A thin aluminium lid closes a space with mains wiring inside a heated ring, and spilt oil, white spirit or isopropanol must not creep in under it. The lid lies metal to metal on a circular wall, held by six M3 screws on a radius of 158 mm. In the wall's top, inside the screws, is a rebate 2 mm deep, from the wall's inner edge at 151 mm radius out to 155 mm. The seal goes there. It sees up to 120 °C, and the lid comes off now and then for service. Sixty a year are wanted.

Six screws on a 158 mm radius are 158 mm apart, and a thin lid can't press a hard seal evenly over such a span. So I want something soft: closed-cell FKM sponge, which bears the heat, the oil and both solvents.

It is 3 mm thick in a rebate of 2 mm. The lid squeezes it by a third and then lands on metal, so nobody can crush it by overtightening. The width is the full 4 mm of the rebate, from 151 to 155 mm radius. The rebate's outer wall stops it from being pushed toward the screws.

I cut it as one closed ring from adhesive-backed sheet. A ring has no joint to leak, and the adhesive holds it on the rebate's floor while the lid is off.

The model, in CadQuery:

```python
"""Lid gasket, drawn at its free thickness. Lies in the wall's rebate, inside the lid's screws.

The z axis is the ring's; z = 0 is the bench, and the wall's top lies at 148.
"""

import cadquery as cq

RING_R = (100, 151, 206)
INNER_TOP = 148
GASKET_W, GASKET_T, GASKET_GAP = 4, 3, 2  # sponge, squeezed by a third; the gap is the rebate's depth

r = RING_R[1]
low = INNER_TOP - GASKET_GAP

result = (
    cq.Workplane("XY")
    .workplane(offset=low)
    .circle(r + GASKET_W)
    .circle(r)
    .extrude(GASKET_T)
)
```
